A robot's wrist tilts in a fork: a reducer carries one side, and this hollow stub carries the other, 300 a year. Distances count from the floor of a recess in the aluminium tilt housing, 70.4 mm across and 3 mm deep, with a 1 mm chamfer at its mouth and six M5 threads on a 46 mm circle. A ball bearing of 60 × 85 × 13 mm, free to slide in the fork, sits from 13.7 to 26.7 mm. A lip seal for a 70 mm shaft runs at about 10 mm. Two 6 mm leads pass through the middle, held at the stub's end by a grommet for a 32 mm hole, and lie coiled from 38 mm outward. The stub takes about 2 kN across its axis with the load held out sideways, and up to 6 kN for a moment in a hard stop. Splashed water must stay out of the joint.

One turned piece of C45 gives the bearing's journal, the seal's track and the passage for the leads, with journal and track ground.

The track is 70 mm across. A 67 mm shoulder locates the inner ring, the journal is 60.01 mm for a light press fit, and the stub ends at 28 mm, 1.3 mm past the bearing. The bore is 32 mm. The M5 heads are sunk 6 mm into the end, in 10 mm counterbores that leave 2 mm of steel to journal and bore alike. A rebate at the foot holds an O-ring against the housing.

The rebate and the chamfers above it leave the stub about 1 mm of play in its recess, so the bearing centres it before its screws are tightened. Friction then holds it, with about 6 × 6 kN × 0.15 = 5.4 kN. That is over twice the steady load, but a hard stop may shift the stub by 0.25 mm, until the screws bear in their holes.

CAD program (CadQuery, mm):

```python
"""Trunnion."""

import cadquery as cq

CLEARANCE = 5.5  # M5
COUNTERBORE = 10


def ring_depth(cord):
    """It is squeezed by a fifth of its cord."""
    return 0.8 * cord


J5_SEAL = (70, 78, 5)
CHEEK_FLOOR = 95
J5_BEARING = (60, 85, 13)  # 6912
BEARING_FLOAT = 0.3
TRUNNION_BORE, TRUNNION_SHOULDER = 32, 67
RING_BORE, RING_CORD = 62, 3
TILT_FAR = -71
TILT_RECESS = 3
TRUNNION_LENGTH = CHEEK_FLOOR + 1 + TILT_FAR + TILT_RECESS
BOLT_CIRCLE, BOLT_COUNT = 46, 6
SUNK = 6  # depth of the counterbore

C = 0.5  # chamfer on small edges
JOURNAL_D, JOURNAL_START = J5_BEARING[0] + 0.01, TRUNNION_LENGTH - 1 - BEARING_FLOAT - J5_BEARING[2]  # k5


def trunnion_profile():
    """From the tilt housing outward: the O-ring's rebate, the seal's track, the bearing's shoulder and its journal."""
    rebate, track, shoulder, journal, r = RING_BORE / 2, J5_SEAL[0] / 2, TRUNNION_SHOULDER / 2, JOURNAL_D / 2, TRUNNION_BORE / 2
    depth = ring_depth(RING_CORD)
    return [
        (rebate, 0),
        (rebate, depth),
        (track - C, depth),
        (track, depth + C),
        (track, JOURNAL_START - 1),
        (shoulder, JOURNAL_START - 1),
        (shoulder, JOURNAL_START),
        (journal, JOURNAL_START),
        (journal, TRUNNION_LENGTH - C),
        (journal - C, TRUNNION_LENGTH),
        (r + 1, TRUNNION_LENGTH),
        (r, TRUNNION_LENGTH - 1),
        (r, 1),
        (r + 1, 0),
    ]


result = (
    cq.Workplane("XZ")
    .polyline(trunnion_profile())
    .close()
    .revolve(360, (0, 0, 0), (0, 1, 0))
    .copyWorkplane(cq.Workplane("XY", origin=(0, 0, TRUNNION_LENGTH)))
    .polarArray(BOLT_CIRCLE / 2, 0, 360, BOLT_COUNT)
    .cboreHole(CLEARANCE, COUNTERBORE, SUNK)
)
```
